The top of a pool cleaner's mesh bag has to hang on the supply hose beside it, and come off by hand for emptying. Design the piece that links them.

It is sewn to the flat side of the bag's top seam, which is bound with tape 6 mm high. A collar on the hose offers an upright peg: 4.2 mm thick, with a head 6 mm across, and 1.9 mm of free neck below the head. The peg's axis stands 16.4 mm out from the face of the tape. Bag and hose sway against each other all the time in chlorinated, sunlit water. When the cleaner is lifted out, the link may carry the whole 0.5 kg of debris. We need 100,000 a year, and they must survive being buttoned wet, by feel.

The peg's head is wider than its neck, so the link has to stretch over it like a buttonhole. That and the constant swaying call for an elastomer; I mould it in TPU, 1.6 mm thick throughout, which fits the peg's 1.9 mm neck.

A foot of 30 × 7.5 mm lies flat on the seam. It is long, to spread the stitches, and thin enough to sew through, so it needs no holes. The tongue stands square to it, because the peg is upright and the seam's side is too. It tapers to 12 mm wide. The inside corner between the two is rounded to 0.8 mm, half the wall, because the swaying would start a crack in a sharp one. The taper starts only 3.2 mm off the tape, so that this rounding runs the foot's full length. The tongue's two edges also have an inward corner each, where the taper ends 6 mm off the tape. The tongue is narrower there and sways just as much, so these are rounded too, to 3 mm like the foot's corners.

The eye is a slot of 7 × 4.6 mm, pointing outward: the 6 mm head passes when the sides spread, and the neck then sits loosely at its outer end. At least 3.7 mm of material surrounds it. The debris pulls down with 5 N, square to the tongue, and so bends it. The eye's two sides are slimmest from 14 mm off the tape, and there they see at most 5 × 14 / (2 × 3.7 × 1.6² / 6) = 22 MPa. TPU breaks above some 30 MPa, and the tongue droops well before that, which shortens the lever, so it doesn't tear. Once it hangs straight down, the pull itself adds only 5 / (2 × 3.7 × 1.6) = 0.4 MPa. But the bending also pries the eye up against the peg's head, which overlaps it by only (6 − 4.6) / 2 = 0.7 mm on each side. Whether it stays buttoned is still to be tried, with 0.5 kg hung on a wet first moulding.

CAD program (OpenSCAD, mm):

```openscad
// Bag tab. Its foot is sewn on the binding; y runs out along its tongue.

$fn = 96;

CLOTH_T = 0.8;
PEG_Y = 18;
TAB_T = 1.6;
TAB_FOOT = [30, 7.5];
TAB_W = 12;
TAB_EYE = [7, 4.6];

length = TAB_FOOT[0];
height = TAB_FOOT[1];
eye = PEG_Y - 2 * CLOTH_T;
corner_r = 3;
bend_r = TAB_T / 2;
eps = 0.01;

module foot() {
    translate([0, TAB_T, 0])
        rotate([90, 0, 0])
            linear_extrude(TAB_T)
                hull() {
                    translate([-length / 2, 0])
                        square([length, height - corner_r]);
                    for (side = [-1, 1])
                        translate([side * (length / 2 - corner_r), height - corner_r])
                            circle(corner_r);
                }
}

module tongue() {
    linear_extrude(TAB_T)
        difference() {
            union() {
                // where the taper ends
                offset(r = -corner_r) offset(delta = corner_r)
                    polygon([
                        [-length / 2, 0], [length / 2, 0],
                        [length / 2, 2 * TAB_T], [TAB_W / 2, 6],
                        [TAB_W / 2, eye], [-TAB_W / 2, eye],
                        [-TAB_W / 2, 6], [-length / 2, 2 * TAB_T]
                    ]);
                translate([0, eye])
                    circle(TAB_W / 2);
            }
            hull()
                for (y = [eye - (TAB_EYE[0] - TAB_EYE[1]), eye])
                    translate([0, y])
                        circle(TAB_EYE[1] / 2);
        }
}

// the inside corner, which the swaying bends
module bend() {
    rotate([90, 0, 90])
        linear_extrude(length, center = true)
            difference() {
                translate([TAB_T - eps, TAB_T - eps])
                    square(bend_r + eps);
                translate([TAB_T + bend_r, TAB_T + bend_r])
                    circle(bend_r);
            }
}

union() {
    foot();
    tongue();
    bend();
}
```
